- Job: closes the equipment bay in the rear deck of a patrol drone, flush with the deck.
- Datum: front edge of the deck opening, on the centreline.
- Opening: 441 mm long, 169 mm wide in front and 105 mm behind.
- Deck surface: at 61 mm aft, the deck's side edges lie 123 mm from the centre and 59 mm below its crown; at 181 mm aft, 114 mm and 53 mm; at 441 mm aft, 92 mm and 40 mm. The crown falls 21 mm over the opening's length.
- Front fixing: one M4 thumb screw, 18.6 mm aft on the centreline.
- Side fixings: four M3 screws, at 115 mm aft and 62 mm off centre, and at 326 mm aft and 46 mm off centre. Each passes through a wooden stringer bonded underneath, into a threaded bush in a plywood bow across the opening.
- A hook bonded under the rear edge holds that end.
- A sponge strip under the seam pushes up all round.
- Sun, light rain and propeller wash.
- 30 a year.

The lid must continue a doubly curved deck and stay shut against a springy seal. Formed ASA sheet, 1.8 mm thick, gives that curve from a simple tool and stands up to sun.

After forming, the outline is routed 0.6 mm smaller than the opening on every side, so the lid drops in without rubbing. Its corners have a 6 mm radius.

A sheet this long and thin would bulge between its two ends under the seal's push. The stringers stiffen its long edges, so the lid itself needs no ribs, only four 3.4 mm holes for their screws. The two on each side are drilled parallel, square to the surface midway between them. At the holes that is about 1.5 degrees off square, so the heads sit nearly flat. The thumb screw gets a 4.5 mm hole, which leaves half a millimetre for the lid to find its place.

The part in FreeCAD (millimetres):

```python
"""Rear hatch, in the aircraft's frame: y runs aft, z up. The brief's datum is at y 659.4, z 589.5."""

import math
import FreeCAD as App
import Part
from FreeCAD import Vector

CREASE, BELLY = 528, 335
HULL = [
    (-975, 70, 406, 476, 539, 2.1, 58),
    (-960, 87, 395, 482, 544, 2.2, 62),
    (-930, 104, 383, 491, 551, 2.3, 62),
    (-880, 118, 366, 503, 558, 2.3, 54),
    (-810, 126, 347, 515, 565, 2.3, 38),
    (-730, 131, 337, 525, 571, 2.4, 22),
    (-660, 133, BELLY, CREASE, 575, 2.45, 14),
    (-400, 134, BELLY, CREASE, 589, 2.5, 14),
    (-225, 134, BELLY, CREASE, 596, 2.55, 14),
    (-150, 134, BELLY, CREASE, 610, 2.6, 14),
    (-50, 134, BELLY, CREASE, 616, 2.6, 14),
    (100, 134, BELLY, CREASE, 611, 2.6, 14),
    (400, 134, BELLY, CREASE, 599, 2.6, 14),
    (720, 123, BELLY, CREASE, 587, 2.6, 14),
    (840, 114, 346, CREASE, 581, 2.6, 14),
    (1300, 75, 414, CREASE, 558, 2.6, 14),
    (1590, 49, 457, CREASE, 543, 2.6, 14),
    (1630, 44, 474, CREASE, 540, 2.6, 14),
    (1660, 38, 502, CREASE, 538, 2.6, 14),
]
SIDE_SLOPE = 0.06  # lean of the sides, up and down from the crease
CROWN_SPOTS = (0, 0.08, 0.17, 0.28, 0.42, 0.6, 0.8)  # points of the crown's curve, as shares of its length
WALL = 1.8
END_Y = 1660
REAR_HATCH = [(84, 660), (52, 1100)]
HATCH_R = 6
LATCH_Y, LATCH_HOLE = 678, 4.5
STRINGER_IN = 14
STRINGER = (880, 212)  # middle, and pitch of the two screws that draw it down onto the bows


def hole(point, out, d):
    """A hole through the skin at a point, square to it."""
    return Part.makeCylinder(d / 2, 8, point + out * 3, out * -1)


def hull_row(y):
    """The sizes at y, on curves through the rows of HULL that never overshoot them."""
    k = min(max(sum(row[0] <= y for row in HULL) - 1, 0), len(HULL) - 2)
    rate = lambda i: [(b - a) / (HULL[i + 1][0] - HULL[i][0]) for a, b in zip(HULL[i], HULL[i + 1])]
    slope = lambda i: [2 * p * q / (p + q) if p * q > 0 else 0 for p, q in zip(rate(max(i - 1, 0)), rate(min(i, len(HULL) - 2)))]
    h = HULL[k + 1][0] - HULL[k][0]
    t = (y - HULL[k][0]) / h
    return [(1 + 2 * t) * (1 - t) ** 2 * a + t * (1 - t) ** 2 * h * p + t * t * (3 - 2 * t) * b + t * t * (t - 1) * h * q
            for a, b, p, q in zip(HULL[k], HULL[k + 1], slope(k), slope(k + 1))][1:]


def hull_sizes(y, inset=0):
    """Half width, crease, crown and the crown's exponent, so far inside the skin."""
    w, _, crease, crown, n, _ = hull_row(y)
    dw, _, _, dc, _, _ = [inset * math.hypot(1, b - a) for a, b in zip(hull_row(y - 0.5), hull_row(y + 0.5))]
    return w - dw, crease, crown - dc, n


def crown_x(y, z):
    """Half width of the fuselage at a height."""
    w, crease, crown, n = hull_sizes(y)
    return (w - SIDE_SLOPE * abs(z - crease)) * (1 - max((z - crease) / (crown - crease), 0) ** n) ** (1 / n)


def crown_z(y):
    return hull_sizes(y)[2]


def deck_z(x, y):
    low, high = CREASE, crown_z(y)
    for _ in range(30):
        middle = (low + high) / 2
        low, high = (middle, high) if crown_x(y, middle) > abs(x) else (low, middle)
    return low


def spline(points, knots, start, end):
    """The cubic spline through points at the given knots, with these exact derivatives at its ends."""
    count = len(points)
    t = [knots[0]] * 3 + knots + [knots[-1]] * 3
    poles = [
        points[0],
        points[0] + start * ((knots[1] - knots[0]) / 3),
        *points[1:-1],
        points[-1] - end * ((knots[-1] - knots[-2]) / 3),
        points[-1],
    ]
    # each inner point is a weighted mean of three poles: solve for the poles, forth and back
    share = [0, 0]
    for i in range(1, count - 1):
        before = (t[i + 4] - t[i + 3]) ** 2 / ((t[i + 4] - t[i + 2]) * (t[i + 4] - t[i + 1]))
        after = (t[i + 3] - t[i + 2]) ** 2 / ((t[i + 4] - t[i + 2]) * (t[i + 5] - t[i + 2]))
        pivot = 1 - before - after - before * share[i]
        share.append(after / pivot)
        poles[i + 1] = (points[i] - poles[i] * before) * (1 / pivot)
    for i in range(count - 2, 0, -1):
        poles[i + 1] = poles[i + 1] - poles[i + 2] * share[i + 1]
    curve = Part.BSplineCurve()
    curve.buildFromPolesMultsKnots(poles, [4] + [1] * (count - 2) + [4], knots, False, 3)
    return curve


def deck_edge(y, inset):
    """The deck's outline at y, and its two ends on the crease."""
    w, crease, crown, n = hull_sizes(y, inset)
    rises = [math.sin(math.pi / 2 * k / 200) for k in range(201)]
    fine = [Vector((w - SIDE_SLOPE * (crown - crease) * t) * (1 - t**n) ** (1 / n), y, crease + (crown - crease) * t) for t in rises]
    run = [0]
    for a, b in zip(fine, fine[1:]):
        run.append(run[-1] + (b - a).Length)
    half = []
    for share in CROWN_SPOTS:
        s = run[-1] * share
        i = sum(r <= s for r in run) - 1
        half.append(fine[i] + (fine[i + 1] - fine[i]) * ((s - run[i]) / (run[i + 1] - run[i])))
    far = [Vector(-p.x, p.y, p.z) for p in half[::-1]]
    knots = [float(k) for k in (*CROWN_SPOTS, 1, *(2 - share for share in CROWN_SPOTS[::-1]))]
    start, end = [Vector(-SIDE_SLOPE, 0, way) * run[-1] for way in (1, -1)]
    return spline([*half, fine[-1], *far], knots, start, end).toShape(), (half[0], far[-1])


def stations(y0, y1):
    """Steps on a grid that neighbouring pieces share."""
    step = 15
    return [y0, *(y for y in range(-990, END_Y, step) if y0 + step / 3 < y < y1 - step / 3), y1]


def hull_shell(y0, y1, wall):
    """The skin of the deck between two stations."""
    def section(y):
        (outer, rim), (inner, lip) = deck_edge(y, 0), deck_edge(y, wall)
        return Part.Wire([outer, Part.makeLine(rim[1], lip[1]), inner, Part.makeLine(lip[0], rim[0])])

    return Part.makeLoft([section(y) for y in stations(y0, y1)], True, False, False, 8)


def hatch_prism(half):
    points = [Vector(x, y, CREASE + 4) for x, y in [*half, *((-x, y) for x, y in half[::-1])]]
    block = Part.Face(Part.makePolygon([*points, points[0]])).extrude(Vector(0, 0, 146))
    corners = [e for e in block.Edges if e.BoundBox.ZLength > 100]
    return block.makeFillet(HATCH_R, corners)


def edge_screws(half, middle, pitch):
    """Points and outward directions of the screws into both stringers, on the hatch's face."""
    (x0, y0), (x1, y1) = half

    def on_face(y, dx=0):
        x = x0 + (x1 - x0) * (y - y0) / (y1 - y0) - STRINGER_IN + dx
        return Vector(x, y, deck_z(x, y))

    front, rear = on_face(middle - pitch / 2), on_face(middle + pitch / 2)
    along = rear - front
    out = (on_face(middle, 0.5) - on_face(middle, -0.5)).cross(along)
    along.normalize()
    out.normalize()
    screws = []
    for way in (-1, 1):
        p = (front + rear) * 0.5 + along * (way * pitch / 2)
        screws += [(Vector(side * p.x, p.y, p.z), Vector(side * out.x, out.y, out.z)) for side in (1, -1)]
    return screws


EDGE_HOLE = 3.4
half = REAR_HATCH

latch = Vector(0, LATCH_Y, crown_z(LATCH_Y) + 0.1)
latch_out = Vector(0, crown_z(LATCH_Y - 0.5) - crown_z(LATCH_Y + 0.5), 1)
latch_out.normalize()

lid = hull_shell(half[0][1] - 10, half[-1][1] + 10, WALL).common(hatch_prism(half))
holes = [hole(latch, latch_out, LATCH_HOLE)]
holes += [hole(point, out, EDGE_HOLE) for point, out in edge_screws(half, *STRINGER)]
lid = lid.cut(holes)

result = lid
Part.show(result)
```
